A fly reel's brake has a small rocking pawl, and this is the pivot it rocks on. Each reel has two, which makes 2,400 a year.

Zero is the inner face of the frame's back plate. The plate is 1.2 mm thick with a 2.3 mm hole. Outside it lies a conical washer, 0.8 mm thick, also with a 2.3 mm hole and with a flat top 3.5 mm across. Inside, the pawl is 2.5 mm thick with a 3.0 mm hole, and its near face should run about 0.8 mm from the plate. The spool turns 5.2 mm from the plate, so nothing may reach that far.

The pawl swings about 24° either way at every click, with up to 20 N sideways on the pivot. It has to come off for cleaning or renewal while the pivot stays in the plate. Water and some silt get in.

The pivot stays and the pawl comes off, so the two ends need different fastenings. In the plate, a 2.2 mm shank with a drilled end is rolled over the washer to 3.3 mm across. A flange inside, 5.2 mm across and 0.7 mm thick, takes the clamping and spaces the pawl from the plate.

The journal is 2.85 mm across and 2.65 mm long. That gives the pawl 0.15 mm of play across the journal and, with the 0.05 mm that the clip has in its groove, 0.2 mm along it, so a little silt does not jam it. Beyond it, a groove of 1.9 mm diameter and 0.55 mm width takes a standard 0.5 mm E-clip to DIN 6799, backed by a 1 mm lip. The post ends 4.9 mm from the plate, clear of the spool.

I turn it from nickel silver bar, which rolls well and does not rust. Since the shoulders set all the play, nothing needs adjusting at assembly.

The model, in CadQuery:

```python
"""Pawl post. Grooved for a DIN 6799 clip, so that the pawl comes off and the post stays.

z = 0 is the washer's flat top; the plate's inner face lies at z = -2, and the pawl's end points down.
"""

from math import radians, tan
import cadquery as cq

PLATE_T = 1.2
RIVET_D = 2.2
RIVET_BORE = 1.3
ROLL_D = 3.3
ROLL_H = 0.6
ROLL_R = 0.45
RIVET_BORE_DEPTH = 0.3
DRILL_POINT = 118
WASHER_H = 0.8
RUN_PLAY = 0.05
LOOSE_PLAY = 0.15
PAWL_T = 2.5
PAWL_HOLE = 3
POST_BASE_D = 5.2
POST_BASE_T = 0.7
CLIP_GROOVE = 1.9
CLIP_T = 0.5
CLIP_LIP = 1


def stud(grip, *steps):
    """A rivet or post, with steps (diameter, length) below its grip; its hollow end is rolled over on z = 0."""
    piece = cq.Workplane("XY").circle(ROLL_D / 2).extrude(ROLL_H)
    z = 0
    for d, length in ((RIVET_D, grip), *steps):
        piece = piece.union(cq.Workplane("XY", origin=(0, 0, z)).circle(d / 2).extrude(-length))
        z -= length
    piece = piece.cut(drilled(RIVET_BORE, ROLL_H, -RIVET_BORE_DEPTH))
    return piece.faces(">Z").edges().fillet(ROLL_R)


def drilled(d, mouth, floor):
    """A blind hole with the drill's point."""
    point = d / 2 / tan(radians(DRILL_POINT / 2))
    return (
        cq.Workplane("XZ")
        .polyline([(0, mouth), (d / 2, mouth), (d / 2, floor), (0, floor - point)])
        .close()
        .revolve(360, (0, 0), (0, 1))
    )


journal = PAWL_HOLE - LOOSE_PLAY

result = stud(PLATE_T + WASHER_H, (POST_BASE_D, POST_BASE_T), (journal, PAWL_T + LOOSE_PLAY),
              (CLIP_GROOVE, CLIP_T + RUN_PLAY), (journal, CLIP_LIP))
```
